A robot hand's wrist is wrapped by a two-part sleeve. Design the part on the palm side (−y). Take z from the arm's face and x, y from the wrist's axis.

Below, it meets a flange with a 52 mm shoulder at z 9.9 and a 47 mm neck up to z 15.5. The back half meets it at y = 0, with an inner rebate 1.3 mm deep behind a 0.95 mm rim. Above, the palm shell starts at z 50.6; the hand's skin there spans x −33.5 to 32.3 and reaches y −25.6, but the thumb's window leaves no palm shell from about x 10.4 outward. The shell's 0.95 mm rim wants a lip inside it up to z 52.

The thumb sweeps over the +x corner. Its clearance is an oval centred on x 40, y −32, with half axes of 24 × 12 mm at z 45 and 30 × 19 mm at z 50. Leads run inside, so keep the middle open. The sleeve only covers and is handled; it works dry and indoors. Quantity: 1,000 a year.

From 52 mm at the flange the sleeve narrows to a 50 mm waist and then widens to about 66 mm. A core for a full ring would be trapped at the waist. As a half, the part opens straight off its core, so I mould it in PC-ABS with a 2.05 mm wall. That leaves about 0.4 mm round the flange's neck at the seam and at the middle of the palm side, but only about 0.2 mm between them, where the draft draws the inside in.

Along both seam edges a lip 1.2 mm high stands 1.05 mm under the skin. It drops into the back half's rebate and lines up the outsides while the two are bonded.

At the top a 1.2 mm thick lip rises 1.5 mm to z 52 and slides inside the palm shell's rim. It is cut away on the thumb side, from x 6.6 outward. That is 3.8 mm too early: the shell's rim runs on to about x 10.4 and has no lip behind it there, so the cut must start at x 10.4 instead. The thumb's oval is carried into the upper corner, with a 1.8 mm wall behind most of it, so the thumb passes and most of the inside stays covered.

The part in CadQuery (millimetres):

```python
"""Palm cuff."""

import math
import cadquery as cq

DRAFT = 1
FLANGE_H = 10
PALM = (
    (10, -26, 26, -26, 26, 2, 2),
    (22, -25.8, 25.8, -25.8, 25.8, 2, 2),
    (34, -25, 25, -25, 24.2, 2, 2),
    (41, -25.2, 25.2, -24.8, 21.6, 2.1, 2.1),
    (46, -28.5, 28, -25.2, 18.4, 2.7, 2.5),
    (51, -33.5, 32.3, -25.6, 16.2, 3.6, 3.2),
    (59, -37.6, 35.8, -26, 15.5, 4.6, 3.6),
    (72, -39.2, 37.1, -25.8, 15.5, 5, 3.6),
    (82, -40, 37.6, -22.2, 15.5, 5, 3.6),
    (94, -41, 38, -16.6, 15.5, 5, 3.6),
    (108, -41.9, 38.3, -15.8, 15.5, 5.8, 4),
    (121, -42.3, 38.4, -15.8, 15.4, 6.4, 4.6),
    (128, -42.1, 38.2, -15.3, 14.6, 6.4, 4.8),
    (133, -41.2, 37, -14.4, 12.6, 6.4, 4.8),
)
SCOOP_X, SCOOP_Y = 40, -32  # hollow that the thumb swings in: z, half width, depth
SCOOP = ((45, 24, 12), (50, 30, 19), (57, 33.8, 25.6), (76, 33.8, 25.6), (86, 31, 24.5), (93, 26, 22.8), (98, 19, 20.5), (103, 12, 14))
SHELL_WALL, CUFF_WALL, RIM_T, LIP_H = 1.8, 2.05, 0.95, 1.2  # at each seam a lip lies inside a rim
CUFF_Z, CUFF_LIP, CUFF_SCOOP_Y, SEAM_GAP = 50.5, 1.5, -15.4, 0.1
CUFF_SPIGOT, CUFF_LIP_T = ((49.9, -31.3, 30.3, -24.45, 15.4, 3.45, 3.1), (CUFF_Z + CUFF_LIP, -31.2, 30.2, -24.4, 14.9, 3.45, 3.1)), 1.2  # slides into the shells
WINDOW_X = (10.6, 30)
STANDING = cq.Plane(origin=(0, 0, 0), xDir=(0, 0, 1), normal=(0, 1, 0))  # rows run up the hand


def block(x0, x1, y0, y1, z0, z1):
    return cq.Workplane("XY").box(x1 - x0, y1 - y0, z1 - z0, centered=False).translate((x0, y0, z0))


def section(x, y0, y1, z0, z1, above, below, spans, draft, side, mid):
    """Half an oval across X, widest at z = mid; side 1 or -1 gives the upper or lower half."""
    y, half = (y0 + y1) / 2, (y1 - y0) / 2
    high, power = (z1 - mid, above) if side > 0 else (z0 - mid, below)
    lean = math.tan(math.radians(draft)) * abs(high)
    turns = [k * math.pi / 400 for k in range(401)]
    reach = [(abs(math.cos(t)) ** power + abs(math.sin(t)) ** power) ** (-1 / power) for t in turns]
    fine = [
        cq.Vector(x, y + (half - lean * r * math.sin(t)) * r * math.cos(t), mid + high * r * round(math.sin(t), 12))
        for t, r in zip(turns, reach)
    ]
    run = [0]
    for a, b in zip(fine, fine[1:]):
        run.append(run[-1] + (b - a).Length)
    points, i = [fine[0]], 0
    for k in range(1, spans):
        s = run[-1] * k / spans
        while run[i + 1] <= s:
            i += 1
        points.append(fine[i] + (fine[i + 1] - fine[i]) * ((s - run[i]) / (run[i + 1] - run[i])))
    points.append(fine[-1])
    ways = [cq.Vector(0, -lean, way * high).normalized() * (run[-1] / spans) for way in (1, -1)]
    arch = cq.Edge.makeSpline(points, tangents=ways, parameters=list(range(spans + 1)), scale=False)
    base = cq.Edge.makeLine(cq.Vector(x, y0, mid), cq.Vector(x, y1, mid))
    return cq.Wire.assembleEdges([arch, base])


def even(rows, count):
    """Rows at even steps, on curves that pass through the given ones without overshoot."""
    steps = [math.hypot(b[0] - a[0], max(abs(v - u) for u, v in zip(a[1:5], b[1:5]))) for a, b in zip(rows, rows[1:])]
    rates = [[(v - u) / h for u, v in zip(a, b)] for a, b, h in zip(rows, rows[1:], steps)]
    slopes = [rates[0], *([2 * p * q / (p + q) if p * q > 0 else 0 for p, q in zip(a, b)] for a, b in zip(rates, rates[1:])), rates[-1]]
    out = []
    for i in range(count):
        s, k = i * sum(steps) / (count - 1), 0
        while k < len(steps) - 1 and s > steps[k]:
            s, k = s - steps[k], k + 1
        t, h = s / steps[k], steps[k]
        out.append([(1 + 2 * t) * (1 - t) ** 2 * a + t * (1 - t) ** 2 * h * p + t * t * (3 - 2 * t) * b + t * t * (t - 1) * h * q for a, b, p, q in zip(rows[k], rows[k + 1], slopes[k], slopes[k + 1])])
    return out


def inset(rows, wall, count):
    """The rows of the surface that lies a wall further in; it runs a little past both ends."""
    rows = even(rows, count)
    near = [(rows[max(k - 1, 0)], rows[min(k + 1, count - 1)]) for k in range(count)]
    rows = [[r[0], *(r[i] + wall * math.hypot(1, (b[i] - a[i]) / (b[0] - a[0])) * (1 if i % 2 else -1) for i in range(1, 5)), *r[5:]] for r, (a, b) in zip(rows, near)]
    rows[0][0] -= 0.1 * abs(wall)
    rows[-1][0] += 0.1 * abs(wall)
    return rows


def lofted(rows, wall, side, count, spans=12, draft=DRAFT):
    """A smooth solid up the hand through rows (x, y0, y1, z0, z1, fullness above, below)."""
    wires = [section(*r, spans, draft, side, -0.3 * side * bool(wall)) for r in inset(rows, wall, count)]
    return cq.Workplane(obj=cq.Solid.makeLoft(wires).moved(cq.Location(STANDING)))


def palm(wall=0):
    return lofted(PALM, wall, -1, 42, 22, 0.7)


def scoop(wall=0):
    rows = tuple((z, SCOOP_X - w, SCOOP_X + w, -d, d, 2.1, 2.1) for z, w, d in SCOOP)
    return lofted(rows, -wall, 1, 20).translate((0, SCOOP_Y, 0))


def seam_band(edge, outer, inner, high, ends):
    """A strip along one side of the seam, between two depths under the skin."""
    near, far = ([(r[edge], r[0]) for r in inset(PALM, depth, 42)[ends:-ends]] for depth in (outer, inner))
    return (
        cq.Workplane("XZ", origin=(0, -0.2, 0))
        .spline(near)
        .lineTo(*far[-1])
        .spline(far[::-1])
        .close()
        .extrude(-(high + 0.2))
    )


def above(z):
    return block(-60, 60, -40, 40, z, 150)


def cuff_spigot(wall=0):
    return lofted(CUFF_SPIGOT, wall, -1, 2, 22)


def drafted(top):
    """A slab from the flange to top that thins by the draft angle away from the seam."""
    slope = math.tan(math.radians(0.6 * DRAFT))
    low, high = FLANGE_H + 0.02, top - 0.02
    return (
        cq.Workplane("YZ")
        .polyline([(5, low - 5 * slope), (5, high + 5 * slope), (-30, high - 30 * slope), (-30, low + 30 * slope)])
        .close()
        .extrude(50, both=True)
    )


def cuff():
    """Half of the sleeve round the wrist: two halves, glued, as its waist would not leave one core"""
    skin = palm().intersect(drafted(CUFF_Z))
    lip = cuff_spigot().intersect(drafted(CUFF_Z + CUFF_LIP))
    return skin.union(lip)


def cuff_room():
    room = palm(CUFF_WALL).cut(above(CUFF_SPIGOT[0][0])).union(cuff_spigot(CUFF_LIP_T))
    return room.cut(scoop(SHELL_WALL).intersect(block(0, 50, -40, CUFF_SCOOP_Y, 40, 60)))


half = (
    cuff()
    .cut(scoop())
    .cut(block(WINDOW_X[0] - 4, 50, -40, 5, CUFF_Z + 0.02, CUFF_Z + 5))
    .cut(cuff_room())
)
for edge in (1, 2):  # locating lip
    half = half.union(seam_band(edge, RIM_T + SEAM_GAP, CUFF_WALL - 0.05, LIP_H, 3).cut(above(CUFF_Z - 1)))

result = half
```
